The two side walls of a telescope's rocker stand 524 mm apart, and this panel joins them at the front and keeps them square. Its inner face lies 252 mm in front of the altitude axis, which is 723 mm above the panel's foot. M6 screws come through the side walls at heights of 90, 270 and 450 mm, 12.5 mm behind the panel's outer face, and the turntable has M6 threads 150 mm either side of the middle; all are done up by hand. A ring on the tube, 234 mm in radius with its front face 247 mm ahead of the axis, swings over the top edge. A 60 mm rubber stop goes on the inner face at 459 mm, in line with the tube, which runs 6 mm to the right of the middle seen from inside, and an eyepiece rack on the outer face, with screws 60 mm either side of the middle at 362 mm. Make 300 a year, for dewy nights.

The taller this panel is, the better it braces the walls, so I go to 520 mm at the sides. The ring decides the middle. Its edge crosses the inner face at 723 - √(247² + 234² - 252²) = 494 mm, so a straight top would be struck. A shallow dip brings the edge down to 486 mm.

Lacquered 25 mm fibreboard is stiff enough and cheap to rout. Screws don't hold well in its edge when undone often, so each side screw runs into a steel cross dowel, in a 10 mm hole 25 mm from the edge.

Two windows, 110 x 375 mm, let a hand reach the knob screws, which bear on a 45 mm sill. They save about 1.5 kg too. A post 190 mm wide stays between them and takes the rack's screws, and the stop is screwed above it.

CAD program (FreeCAD, mm):

```python
"""Front panel."""

import FreeCAD as App
import Part
from FreeCAD import Vector

CLEAR = {3: 3.4, 4: 4.5, 5: 5.5, 6: 6.6, 8: 9}
BOARD = 25
AXIS_H = 723
SIDE_X = 262
FRONT_H = 520
WINDOW_X = 150
WINDOW_H = 375
RACK_H = 380
SILL = 45
BUFFER_D = 60
DOWEL_AT = 25
TUBE_X = 6
RING_R = 234

KNOB_HEIGHTS = (90, 270, 450)


def drilled(body, points, into, d, depth):
    """Blind holes with a drill point, from each point along the unit vector into."""
    for p in points:
        shank = Part.makeCylinder(d / 2, depth + 0.5, p - into * 0.5, into)
        tip = Part.makeCone(d / 2, 0, 0.3 * d, p + into * depth, into)
        body = body.cut(shank.fuse(tip))
    return body


def upright_edges(body):
    """The edges that run through the thickness of the board."""
    return [e for e in body.Edges if abs(e.CenterOfMass.z - BOARD / 2) < 0.01]


dip = [(215, FRONT_H), (0, FRONT_H - 50), (-215, FRONT_H)]  # clears the strut ring
outline = [(-SIDE_X, 0), (SIDE_X, 0), (SIDE_X, FRONT_H), *dip, (-SIDE_X, FRONT_H), (-SIDE_X, 0)]
wire = Part.makePolygon([Vector(x, y, 0) for x, y in outline])
panel = Part.Face(wire).extrude(Vector(0, 0, BOARD))
panel = panel.makeFillet(
    60,
    [
        e
        for e in upright_edges(panel)
        if abs(e.CenterOfMass.x) < 216 and e.CenterOfMass.y > FRONT_H - 1
    ],
)
panel = panel.makeFillet(600, [e for e in upright_edges(panel) if abs(e.CenterOfMass.x) < 1])

for x in (-WINDOW_X, WINDOW_X):
    window = Part.makeBox(110, WINDOW_H, BOARD, Vector(x - 110 / 2, SILL, 0))
    window = window.makeFillet(15, upright_edges(window))
    panel = panel.cut(window)

# front knobs, through the sill
for x in (-WINDOW_X, WINDOW_X):
    panel = panel.cut(
        Part.makeCylinder(CLEAR[6] / 2, SILL, Vector(x, 0, BOARD / 2), Vector(0, 1, 0))
    )

# corner knobs, in from the sides
for s in (-1, 1):
    points = [Vector(s * SIDE_X, h, BOARD / 2) for h in KNOB_HEIGHTS]
    panel = drilled(panel, points, Vector(-s, 0, 0), CLEAR[6], DOWEL_AT + 15)

# cross dowels
for s in (-1, 1):
    for h in KNOB_HEIGHTS:
        panel = panel.cut(Part.makeCylinder(10 / 2, BOARD, Vector(s * (SIDE_X - DOWEL_AT), h, 0)))

# buffer
buffer_at = Vector(TUBE_X, AXIS_H - RING_R - BUFFER_D / 2, BOARD)
panel = drilled(panel, [buffer_at], Vector(0, 0, -1), 3.5, 20)

# rack screws
rack_points = [Vector(x, RACK_H - 18, 0) for x in (-60, 60)]
panel = drilled(panel, rack_points, Vector(0, 0, 1), 2.5, 18)

result = panel
Part.show(result)
```
